Shaft for a small servo motor, 5,000 a year, up to 4,990 rpm. Datum: mounting face x = 0, rearward positive.

Output end: 6.35 mm, plain. Pulleys grip 14 mm of it ahead of x = -1.6, and it may reach -21 at most. A belt pulls 60 N at x = -9, with 1.1 N m at the same time. Between x = 0 and 5 a lip seal for a 9.5 shaft may be added, and the bell's hole is 11.

Two bearings, 10 bore and 6 wide, start at x = 9.3 and 37.7. The rear one is locked to the shaft both ways; the front one is pushed rearward with 30 N. Between them a rotor core, 12.5 bore and 15.5 long, is pressed on from the front, with its rear face at x = 32.8. An encoder hub for 6.35 starts at x = 46.5, and its set screw sits at x = 58.7.

Core and front bearing both arrive from the front, so the diameters step down each way from one collar. It is 15 mm across at x = 32.8 and stops the core. The core's seat is 12.52, for 0.02 mm of press, and its front edge is also the front bearing's stop. The rear bearing sits between a 13 mm shoulder and a circlip groove.

The output end is 18.2 mm long, which leaves 16.1 of full diameter beyond the pilot. Its root at x = 0 is the weakest section: 60 x 9.1 / 25.1 = 22 MPa in bending and 1,100 / 50.3 = 22 MPa in torsion. That is low for 303, and a 0.4 mm radius eases the step up to the seal's 9.5.

At the back the 10 mm part ends 0.4 mm short of the encoder hub, so the hub can be set by its own gauge. I turn the shaft from bar, then grind all seats in one holding. That has to be done between centres, which can't hold a flat end, so each end has a 60 degree centre hole, 1.6 mm opening to 3.35 and 3.4 deep. The rear one leaves 2.25 mm of steel under the middle of the hub's set screw.

The model, in build123d:

```python
"""Shaft."""

from build123d import *

FRONT_L = 15.3
REAR_L = 13.7
LEAD_IN = 0.3
SHAFT_D, SHAFT_OUT, SHOULDER_D, SHAFT_ROOT_R = 6.35, 18.2, 9.5, 0.4
CENTRE_D, CENTRE_MOUTH, CENTRE_DEPTH = 1.6, 3.35, 3.4
SEAT_FLOOR = 6.3
PLATFORM_H = 1.5
REAR_LIP = 2.8
STACK_L = 12
PLATE_T = 2
CORE_BORE = 12.5
CORE_FIT = 0.02
CORE_LIP = 3.5
COLLAR_D, COLLAR_L, ABUTMENT_D = 15, 2, 13
BEARING_BORE = 10
BEARING_W = 6
BEARING_FIT = 0.004
SPACER_T = 1
WAVE_GAP = 2
CLIP_GROOVE_W = 1.1
SHAFT_GROOVE_D = 9.6
ENCODER_H = 13.5
HUB_PLAY = 0.4
STACK_X = FRONT_L + PLATE_T
REAR_X = STACK_X + STACK_L + PLATE_T
JOINT_X = REAR_X + REAR_L
ENCODER_X = JOINT_X + PLATFORM_H
FRONT_BEARING_X = SEAT_FLOOR + SPACER_T + WAVE_GAP
REAR_BEARING_X = ENCODER_X - REAR_LIP - BEARING_W
COLLAR_X = STACK_X + STACK_L + CORE_LIP
TAIL_X = ENCODER_X - HUB_PLAY
SHAFT_END = ENCODER_X + ENCODER_H


def section(points, rounded=(), radius=0.0):
    """Half of a round piece's section, (r, z), ready to revolve about z."""
    with BuildSketch(Plane.XZ) as sketch:
        Polygon(*points, align=None)
        if rounded:
            fillet([sketch.vertices().sort_by_distance((*points[k], 0))[0] for k in rounded], radius)
    return sketch.sketch


def shaft_profile():
    """(r, z) from the output end to the encoder's end; z = 0 at the mounting face. The last step stays clear of the code wheel's hub."""
    end, shoulder, seat, core, collar = SHAFT_D / 2, SHOULDER_D / 2, (BEARING_BORE + BEARING_FIT) / 2, (CORE_BORE + CORE_FIT) / 2, COLLAR_D / 2
    front, clip = FRONT_BEARING_X + BEARING_W, REAR_BEARING_X + BEARING_W
    return [(end - 0.5, -SHAFT_OUT), (end, 0.5 - SHAFT_OUT), (end, 0), (shoulder - 0.6, 0), (shoulder, 0.6),
            (shoulder, FRONT_BEARING_X - 1), (seat, FRONT_BEARING_X - 0.3), (seat, front), (core - 0.2, front), (core, front + 0.6), (core, COLLAR_X),
            (collar, COLLAR_X), (collar, COLLAR_X + COLLAR_L), (ABUTMENT_D / 2, COLLAR_X + COLLAR_L + 1), (ABUTMENT_D / 2, REAR_BEARING_X), (seat, REAR_BEARING_X),
            (seat, clip), (SHAFT_GROOVE_D / 2, clip), (SHAFT_GROOVE_D / 2, clip + CLIP_GROOVE_W), (seat, clip + CLIP_GROOVE_W),
            (seat, ENCODER_X - 1), (seat - LEAD_IN, TAIL_X), (end, TAIL_X), (end, SHAFT_END - 0.5), (end - 0.5, SHAFT_END)]


with BuildPart() as shaft:
    revolve(section([(0, -SHAFT_OUT), *shaft_profile(), (0, SHAFT_END)], (3,), SHAFT_ROOT_R), Axis.Z)
    with Locations(Plane.XY.offset(SHAFT_END), -Plane.XY.offset(-SHAFT_OUT)):  # centre holes, in which the seats are ground
        CounterSinkHole(CENTRE_D / 2, CENTRE_MOUTH / 2, CENTRE_DEPTH, 60)

result = shaft.part
```
